A welding clamp needs an arm that slides freely on its post and stays put once the screw is tightened, without a catch or spring. The datum is the post's axis.

- The post is hardened bar, 14 x 28 mm with 4 mm corner radii, its 28 mm side along the arm.
- An M16 x 2 spindle runs parallel to the post, 135 mm out, and pushes the arm up with 3500 N.
- When the spindle is screwed fully up, its swivel pad's lip, 15 mm in diameter and 5.5 mm high, rises into the arm, narrowing to 12.4 mm at its tip. The pad's 20 mm shoulder stops against the arm.
- Friction between arm and post may fall to 0.1.
- Spatter, damp, rough handling.
- 2400 are needed each year.

The arm holds by cocking on its post. It jams when friction exceeds the eye's height over twice the reach. A 24 mm eye needs 24 / 270 = 0.09, just under the 0.1 allowed, so the post must not be greased. Play of 0.15 mm a side lets it slide and cock.

The moment is 472 Nm. The cocked eye presses on the post only at two edges, at the top towards the spindle and at the bottom behind the post, with 20 to 24 kN each. These edges bed in. At 900 N/mm² each needs 1.7 mm of the eye's height over its full 14 mm width, or 4.5 mm if only the 6 mm flat touches. That is less than 0.1 mm deep, but it can mark the post. So the steel is 42CrMo4, hardened to 34 HRC, with a yield of about 900. The eye is thickest behind the post at the bottom, where it pulls.

At 2400 a year a drop forging pays for its die and gives eye, beam and boss in one piece. It parts on the middle plane, with 5° draft. The boss's ends are drawn square: the die adds draft to them too, and they are faced back to 25 mm apart. The eye is then milled and the 26 mm boss tapped over 20 mm. Below the thread, a 17 x 5 mm recess takes the pad's lip. It is zinc plated and baked.

CAD program (CadQuery, mm):

```python
"""Clamp arm."""

import cadquery as cq

POST_T = 14
POST_W = 28
POST_R = 4
REACH, EYE_PLAY, DRAFT, FORGE_R = 135, 0.15, 5, 2
EYE_W, EYE_LOW, EYE_TOP = 28, 46, 70  # the cocked eye bears at its top and bottom edges, and jams on the post from a friction of 0.09
EYE = [(-42, EYE_LOW), (30, EYE_LOW), (30, EYE_TOP), (-2, EYE_TOP), (-42, 55)]
BEAM_W, BEAM = 18, [(17, 47), (REACH, 58), (REACH, 76), (34, 74), (17, 67)]
BOSS_D, BOSS_LOW, BOSS_TOP = 26, 55, 80
LIP_ROOM = (17, 5)  # keeps the pad's lip out of the thread
THREAD = 16


def forged_half(outline, width):
    profile = cq.Sketch().polygon(outline + outline[:1]).vertices().fillet(2 * FORGE_R)
    return (
        cq.Workplane("YZ")
        .placeSketch(profile)
        .extrude(width / 2, taper=DRAFT)
        .faces(">X")
        .edges()
        .fillet(FORGE_R)
    )


def arm_forging():
    """Eye, beam and boss, parted on the middle plane."""
    half = forged_half(EYE, EYE_W).union(forged_half(BEAM, BEAM_W))
    boss = (
        cq.Workplane("XY", origin=(0, REACH, BOSS_LOW))
        .circle(BOSS_D / 2)
        .extrude(BOSS_TOP - BOSS_LOW)
    )
    return half.mirror("YZ", union=True).union(boss)


forging = arm_forging()

post_hole = (
    cq.Workplane("XY")
    .rect(POST_T + 2 * EYE_PLAY, POST_W + 2 * EYE_PLAY)  # lets the arm slide, and cock under load
    .extrude(BOSS_TOP)
    .edges("|Z")
    .fillet(POST_R + EYE_PLAY)
)
screw_hole = (
    cq.Workplane("XY", origin=(0, REACH, BOSS_LOW))
    .circle(THREAD / 2)
    .extrude(BOSS_TOP - BOSS_LOW)
)
lip_room = (
    cq.Workplane("XY", origin=(0, REACH, BOSS_LOW))
    .circle(LIP_ROOM[0] / 2)
    .extrude(LIP_ROOM[1])
)

result = forging.cut(post_hole).cut(screw_hole).cut(lip_room)
```
